A robot's motor harness rises through the middle of its turning base joint. Please design the fixed lining that keeps it away from the gears and keeps their grease in.

Heights are from the underside of the base's deck:
- The deck is iron, 16 thick, and can be bored to suit. Below it there is open room.
- Above it sits a reducer with a 54 mm through bore. Its centre gear spins round the lining at up to 1140 rpm.
- The turret above turns at 28 rpm and carries a lip seal for a 50 mm shaft, between 106 and 113.

The harness is 21 mm thick, and its crimped ends go through first, so leave at least 36 mm clear. A rubber edge bush goes into the lower mouth and a dust cap into the upper. It is fitted from below. 300 a year.

The seal fixes the outside at 50 mm, which leaves 2 mm all round inside the spinning gear. A 44 mm bore keeps a 3 mm wall and stays wide enough with a bush in it.

The tube is held by a press fit in the deck: a seat of 52.05 mm, 16 long, for a 52 mm bore. Because the seat is larger than the tube above it, the seal's track passes the deck with 1 mm to spare all round and isn't scored on the way in. A collar of 56 mm, 3 thick, stops against the deck's underside and sets the height. The top then stands 121 mm above that face, 8 mm past the seal.

It is turned from C45, with the seat and the seal's track ground, since a lip wears quickly on a turned finish. Both mouths have a 0.6 mm chamfer inside to lead the rubber in. Blackening holds off rust.

The upper end has a smooth taper outside, from 50 to 46.5 mm over the top 5 mm, about 19 degrees a side. A plain 0.5 mm chamfer at 45 degrees would leave the end 49 mm wide, and a free lip for a 50 mm shaft is about as narrow, so it could fold back or be cut as the tube enters it. The taper is polished, with no sharp edge where it meets the track. It ends 3 mm above the seal and leaves 0.65 mm of flat round the mouth.

CAD program (build123d, mm):

```python
"""J1 guide tube, drawn upside down: z = 0 is its upper end, at the seal, and z runs downward. The deck's underside is at z = 121."""

from collections import namedtuple
from build123d import *

MIDDLE = [(0, 0)]
LEAD_IN = 0.5
Tube = namedtuple("Tube", "od bore length seat seat_l collar collar_t nose")  # from its seal's end: od, then a larger seat that is pressed in up to a collar
J1_TUBE, TUBE_PRESS = Tube(50, 44, 124, 52, 16, 56, 3, 0), 0.05


def outline(corners):
    """A sketch through corners (u, v) or (u, v, radius)."""
    if sum(a[0] * b[1] - a[1] * b[0] for a, b in zip(corners, corners[1:] + corners[:1])) < 0:
        corners = corners[::-1]
    with BuildSketch(mode=Mode.PRIVATE) as sketch:
        Polygon(*[c[:2] for c in corners], align=None)
        for c in corners:
            if len(c) > 2 and c[2]:
                fillet(sketch.vertices().sort_by_distance((c[0], c[1], 0))[0], c[2])
    return sketch.sketch


def turned(profile, plane=Plane.XY, mode=Mode.ADD, at=MIDDLE):
    """A profile of (radius, z) revolved about the plane's normal."""
    with BuildPart(mode=Mode.PRIVATE) as solid:
        revolve(Plane.XZ * outline(profile), Axis.Z)
    with Locations(*[plane.location * Pos(u, v) for u, v in at]):
        add(solid.part, mode=mode)


def stepped(start, steps, bore=0, taper=(LEAD_IN, LEAD_IN)):
    """A shaft from z = start with both ends chamfered; taper is the depth and length of the chamfer at the start."""
    profile, z = [(bore / 2, start), (steps[0][0] / 2 - taper[0], start)], start + taper[1]
    for d, end in steps:
        profile += [(d / 2, z), (d / 2, end)]
        z = end
    turned(profile[:-1] + [(d / 2, z - LEAD_IN), (d / 2 - LEAD_IN, z), (bore / 2, z)])


TUBE_MOUTH = 0.6
SEAL_TAPER = (1.75, 5)  # depth and length; it widens from 46.5 to 50 to open the seal's lip, and is polished


def tube_steps(tube):
    """A tube with a nose goes in nose first, the others seal end first; no seal track passes through a tight bore."""
    seat_d, start = tube.seat + TUBE_PRESS, tube.length - tube.nose - tube.seat_l - tube.collar_t
    if tube.nose:
        return [(tube.od, start), (tube.collar, start + tube.collar_t), (seat_d, tube.length - tube.nose), (tube.od, tube.length)]
    return [(tube.od, start), (seat_d, start + tube.seat_l), (tube.collar, tube.length)]


size = J1_TUBE

with BuildPart() as tube:
    stepped(0, tube_steps(size), size.bore, SEAL_TAPER)
    chamfer(tube.edges().filter_by(GeomType.CIRCLE).group_by(SortBy.RADIUS)[0], TUBE_MOUTH)

result = tube.part
```
